Please design the nut that tightens the cable seal in a solenoid valve's plug. The installer undoes it to fit his own cable, about 7 mm across, and does it up again with a spanner.

It screws into the plug's polycarbonate neck, which is 21.4 mm outside. Depths are from the neck's mouth:
- internal thread Pg 11 (18.6 x 1.41 mm), from 0 to 9.5 mm
- a loose steel washer, 16 mm outside and 10 mm inside, lies on the rubber seal; its outer face is 7.5 mm deep before tightening and must end up 8.7 mm deep

The cable passes through the middle of nut and washer. Allow a lasting 300 N of push from the rubber, which is the washer's 122 mm² at an estimated 2.5 MPa. 

The valve works in oil mist and splashing water, and its coil may be warm all day. We need 100,000 nuts a year.

The nut must press a washer 8.7 mm down a threaded neck and let a cable through. I mould it in PA6, which withstands oil. The thread is formed in the tool, so none has to be cut on 100,000 nuts a year.

The threaded shank is 12 mm long. With the washer in place the head still stands 3.3 mm off the neck, so it can't stop the nut before the seal is squeezed.  A 0.7 mm chamfer helps the thread start.

The bore is 13 mm at the washer and drafts down to 12.7 mm at the head, well clear of the cable. The tip bears on the washer from 13 to 16 mm, which is 68 mm², so 300 N presses with 4.4 MPa, low for nylon.

The head is a 4.5 mm high hexagon for a 19 mm spanner. Its corners are trimmed to 21.4 mm, level with the neck, and each flat has a shallow flute.

The model, in build123d:

```python
"""Gland nut. z = 0 is the tip that bears on the washer, and z points out of the neck, toward the head."""

from build123d import *

DRAFT = 0.6  # of moulded walls
GLAND_THREAD_D = 18.6
GLAND_PITCH = 1.41
GLAND_SHANK_L, GLAND_HEAD_L, GLAND_FLATS, GLAND_CORNERS_D, GLAND_BORE = 12, 4.5, 19, 21.4, 13
GLAND_FLUTE_W, GLAND_FLUTE_DEPTH = 4.4, 0.3
UP = (Align.CENTER, Align.CENTER, Align.MIN)

with BuildPart() as nut:
    with BuildSketch(Plane.XY.offset(GLAND_SHANK_L)):
        RegularPolygon(GLAND_FLATS / 2, 6, major_radius=False)
        Circle(GLAND_CORNERS_D / 2, mode=Mode.INTERSECT)
        with PolarLocations(GLAND_FLATS / 2, 6, start_angle=30):  # a shallow flute in each flat
            Rectangle(2 * GLAND_FLUTE_DEPTH, GLAND_FLUTE_W, mode=Mode.SUBTRACT)
    extrude(amount=GLAND_HEAD_L, taper=1)
    Cylinder(GLAND_THREAD_D / 2, GLAND_SHANK_L, align=UP)
    chamfer(nut.edges().sort_by(Axis.Z)[0], GLAND_PITCH / 2)
    with BuildSketch():
        Circle(GLAND_BORE / 2)
    extrude(amount=GLAND_SHANK_L + GLAND_HEAD_L, taper=DRAFT, mode=Mode.SUBTRACT)

result = nut.part
```
